Inside a desk box a removable cover needs something to screw into, and an upright inner plate has to be tied to the lid. With x from the box's left face, y from its middle to the rear and depth measured down from the lid's underside, the plate stands at x = 59.5 to 62.5 and has a corner cut out behind y = 10, 14 mm deep; the cover's inner face is at y = 24, and the right wall's at x = 76. Two 2 × 14 mm wood screws arrive through 4 mm walls, one from above at x = 59.5, y = 17 and one from the rear at x = 40, 7 mm down. The cover's screw is undone at each repair; 400 a year.

Two screws at right angles, one of them undone again and again, ask for solid wood with a firm thread. I choose beech, sawn to a 14 × 14 mm bar: that fills the plate's cut-out and the space from y = 10 to the cover.

It is 48 mm long, from x = 26 to 74. So it passes through the plate, carries both screws at least 14 mm from its ends, and has a long glue face under the lid. The grain runs lengthwise, and both screws go in across it, where they hold better than in end grain.

The pilot holes are 1.4 mm wide and 11 mm deep. A 14 mm screw reaches 10 mm past the wall, so it cannot bottom. The holes lie 19.5 mm apart along the bar and never meet.

The model, in build123d:

```python
"""Rail. Ties the top of the inner plate to the lid, and takes the cover's screw.

The origin is the middle of the rail's top face, at the box's x = 50, y = 17 on the lid's underside; z points up.
"""

from build123d import *

BOX_W = 80
BOX_H = 68
WALL = 4
PAD_H = 1
TOP_Z = PAD_H + BOX_H
CEILING_Z = TOP_Z - WALL
RAIL_X, RAIL_L, RAIL_W, RAIL_H = 50, 48, 14, 14
LID_SCREW_X = 59.5  # from the box's left face
COVER_SCREW_Z = CEILING_Z - RAIL_H / 2
PILOT_D = 1.4
PILOT_DEPTH = 11
Z_MAX = (Align.CENTER, Align.CENTER, Align.MAX)

with BuildPart() as rail:
    Box(RAIL_L, RAIL_W, RAIL_H, align=Z_MAX)
    with Locations((LID_SCREW_X - RAIL_X, 0, 0), Plane((BOX_W / 2 - RAIL_X, RAIL_W / 2, COVER_SCREW_Z - CEILING_Z), z_dir=(0, 1, 0))):
        Hole(PILOT_D / 2, PILOT_DEPTH)

result = rail.part
```
